The free wheel of a small toy needs something to run on at the end of its axle. The axle is a 2 mm steel hexagon. Measured from the wheel's middle plane, outboard positive, it ends at +1.5.

The wheel is PA6, with a hub from −12.1 to +2.75. Its bore is 4.6 mm at the inner end and widens by 0.6 degrees a side to 4.92 at the outer. Inboard, at −12.3, the flat face of another axle part pushes outward with 3.5 N and has to be held there. Your piece turns with the axle, carries up to 2.2 N from the wheel and stops it coming off. It is fitted once and never removed. There is no grease. Quantity: 100,000 a year.

Three jobs meet in one small moulding: journal, end stop for the axle's stack, and retainer for the wheel. Acetal runs dry against PA6 and holds a press fit on steel.

The journal is 4.4 mm across at −12.3 and widens with the bore's 0.6 degrees to 4.72 at the head. Play is therefore 0.2 mm over the whole length, and the piece still leaves its mould. It reaches 0.2 mm further in than the wheel's hub, so it takes the 3.5 N push and the wheel stays free. A head 6.6 mm across and 1.2 thick starts at +2.95, 0.2 mm outside the hub.

The bore begins as a 2.4 mm round that guides the hexagon. Then it grips at 1.92 across flats over 9 mm, including the lead-in. Its floor at +1.5 stops the axle, so pressing it home sets the length of the stack without a gauge. About 1 mm of wall remains round the guide.

The part in build123d (millimetres):

```python
"""Wheel bush. Fast on the axle; the free wheel runs on it, between its head and the axle part that pushes from inboard."""

import math
from build123d import *

DRAFT = 0.6
PLAY = 0.2  # running fits of mouldings, on the diameter
LINK_Y = 14.5
LINK_T = 2.6
JOURNAL = 4.4
TYRE_W = 5.5
TRACK = 59
HEX_PRESS = 1.92
AXLE_L = 62
AXLE_BORE = 2.4
HUB_Y = LINK_Y + LINK_T / 2 + PLAY + 1.2
HUB_GRIP = 9


def tan(degrees):
    return math.tan(math.radians(degrees))


def polar(radius, degrees):
    return radius * math.cos(math.radians(degrees)), radius * math.sin(math.radians(degrees))


def post(d, root, tip, x=0, y=0, draft=DRAFT):
    """A boss or core pin along z: d across at its tip, and wider toward its root by the draft."""
    place = Plane((x, y, root), x_dir=(1, 0, 0), z_dir=(0, 0, tip - root))
    if not draft:
        return Solid.make_cylinder(d / 2, abs(tip - root), place)
    return Solid.make_cone(d / 2 + abs(tip - root) * tan(draft), d / 2, abs(tip - root), place)


def lead_in(d, z, way, by=0.3):
    """The chamfer at the mouth of a bore of d on the z axis; way points into the bore."""
    return post(d - 0.6, z - way * 0.1, z + way * (by + 0.3), draft=45)


def grown(points, by):
    """The polygon with every side moved outward."""
    sides = list(zip(points, points[1:] + points[:1]))
    sense = math.copysign(1, sum(a[0] * b[1] - a[1] * b[0] for a, b in sides))
    normals = [Vector(b[1] - a[1], a[0] - b[0]).normalized() * sense for a, b in sides]
    return [tuple(Vector(p) + (m + n) * (by / (1 + m.dot(n))))[:2] for p, m, n in zip(points, normals[-1:] + normals, normals)]


def prism(points, root, tip, draft=DRAFT):
    """A wall or pocket along z: the polygon at its tip, and wider toward its root by the draft."""
    ends = ((grown(points, abs(tip - root) * tan(draft)), root), (points, tip))
    return Solid.make_loft([Wire.make_polygon([(x, y, z) for x, y in outline]) for outline, z in ends], ruled=True)


def hexagon(flats, z0, z1):
    return prism([polar(flats / math.sqrt(3), 60 * k) for k in range(6)], z0, z1, 0)


def hub_bore():
    """The axle is pressed down to the floor of this bore, which sets how far the bush goes onto it."""
    floor, mouth = (AXLE_L - TRACK) / 2, HUB_Y - TRACK / 2
    return hexagon(HEX_PRESS, mouth, floor) + [post(AXLE_BORE, mouth - 1, floor - HUB_GRIP), post(HEX_PRESS - 0.2, floor - HUB_GRIP, floor - HUB_GRIP + 0.9, draft=20), lead_in(AXLE_BORE, mouth, 1)]


head = TYRE_W / 2 + PLAY
with BuildPart() as bush:
    add([post(JOURNAL, head, HUB_Y - TRACK / 2), post(JOURNAL + 2.2, head, head + 1.2, draft=0)])
    add(hub_bore(), mode=Mode.SUBTRACT)

result = bush.part
```
